In a leg support, the toes should be tipped up slightly above the flat sole, under a soft 8 mm liner. Fill the space between the two.

Take the pedal axis as zero along the sole, positive toward the toes. The liner's underside is 3.2 mm above the sole at 35 mm and rises from there by 16 mm in 100. Holes for a nut spanner lie in the sole, and their edges end at 34.5 mm; they must stay open. The sole's flat part is about 80 mm wide at 103 mm, between rounded corners, and still 76 mm at the sole's toe end, at 126 mm. Two countersunk screw heads lie just under the sole's face at 92 mm, 14 mm to either side of the middle. The patient may push with 500 N, mostly through the forefoot. Nobody sees the piece, and it stays in place when the liner is washed. 4,800 a year.

This is a plain filler with flat faces, so it is cut from foam block and needs no mould. Its side view is a trapezium 90 mm long, from 35 to 125 mm, and 3.2 mm high at one end and 17.6 mm at the other, which is the liner's slope of 16 in 100.

It starts at 35 mm because the spanner holes end at 34.5 mm. At the other end it stops 1 mm short of the sole's toe end at 126 mm. A wedge that ended at 103 mm would leave the last 23 mm under the toes empty, and the soft liner could sag there. The 70 mm width stays on the flat part of the sole, clear of the rounded corners, so the underside needs no shaping. The two screw heads beneath it are sunk, but the wedge covers them, so they are tightened before it is glued.

If the whole 500 N went through it, the pressure would be 500 / (90 x 70) = 0.08 MPa, so the foam grade should be a firm one. It is glued to the sole, since only the liner above it has to come out.

The model, in CadQuery:

```python
"""Toe wedge."""

import cadquery as cq

TOE_LIFT = 0.16
WEDGE_FROM, WEDGE_TO, WEDGE_W = 35, 125, 70  # from the spanner holes to just short of the sole's toe end


def toe_lift(along):
    """How far the wedge lifts the liner off the sole."""
    run = along - WEDGE_FROM + 40
    return TOE_LIFT * (max(run, 0) ** 2 / 80 if run < 40 else run - 20)


WEDGE = [(WEDGE_FROM, 0), (WEDGE_TO, 0), (WEDGE_TO, toe_lift(WEDGE_TO)), (WEDGE_FROM, toe_lift(WEDGE_FROM))]

result = cq.Workplane("YZ").polyline(WEDGE).close().extrude(WEDGE_W / 2, both=True)
```
